- Carries the rear edge of a trolley's steel deck, under a pulsed magnet coil. One goes at each rear corner, left and right: 80 a year.
- Datum: the corner's outer vertical edge, at the top of the leg.
- Leg: 25 x 25 x 3 mm steel angle, ending at height 0.
- Side rail: the same angle, lying on the leg. One flange is flat at the bottom and points inward, the other stands upright outside. Its end is cut at 45°.
- Deck: 4 mm steel, underside at height 3 mm, edge 7 mm inside the trolley's rear face.
- The trolley is 310 mm wide. The deck is slit 10 mm wide on its centre line, so that the pulse finds no closed turn of metal. No metal may bridge that slit; an insulating laminate plate under the coil, bolted to the deck on both sides, splices it.
- Above the deck, a panel stands 8 mm inside the rear face.
- Load: half of 30 kg, 147 N, at the end next to the slit.
- Workshop air, some dripping water.

The rail has to reach the slit without crossing it. Half of 310 mm less half of the 10 mm slit gives 150 mm at the heel.

I use the side rail's section, 25 x 25 x 3 mm angle in S235. Its flat flange puts the deck at the right height and gives it a seat 18 mm wide. The upright flange leaves 5 mm to the panel.

One end is mitred at 45° to meet the side rail. The other end needs no mitre for itself, but with both cut alike the piece is symmetrical and serves left or right. The gap between the two rails then widens from 10 mm at the heel to 60 mm at the flange's inner edge.

If the deck gave no help, 147 N would act 125 mm from the leg. With a section modulus of about 350 mm³ that is 147 x 125/350 = 52 MPa, far below the steel's 235 MPa.

It is sawn from stock, welded in and painted with the trolley.

CAD program (CadQuery, mm):

```python
"""Half rail, lying along z: x points into the trolley, y up.

The origin is the trolley's corner on one side, the slit's edge on the other.
"""

import cadquery as cq

ANGLE, ANGLE_T = 25, 3  # drawn without its root radius
STAND_W = 310
DECK_SLIT = 10
HALF_RAIL_L = (STAND_W - DECK_SLIT) / 2


def make_angle(length):
    return (
        cq.Workplane("XY")
        .polyline([
            (0, 0),
            (ANGLE, 0),
            (ANGLE, ANGLE_T),
            (ANGLE_T, ANGLE_T),
            (ANGLE_T, ANGLE),
            (0, ANGLE),
        ])
        .close()
        .extrude(length)
    )


length = HALF_RAIL_L

bar = make_angle(length)
mitres = (
    cq.Workplane("XZ")
    .polyline([(0, 0), (ANGLE, ANGLE), (ANGLE, length - ANGLE), (0, length)])
    .close()
    .extrude(-ANGLE)
)
rail = bar.intersect(mitres)

result = rail
```
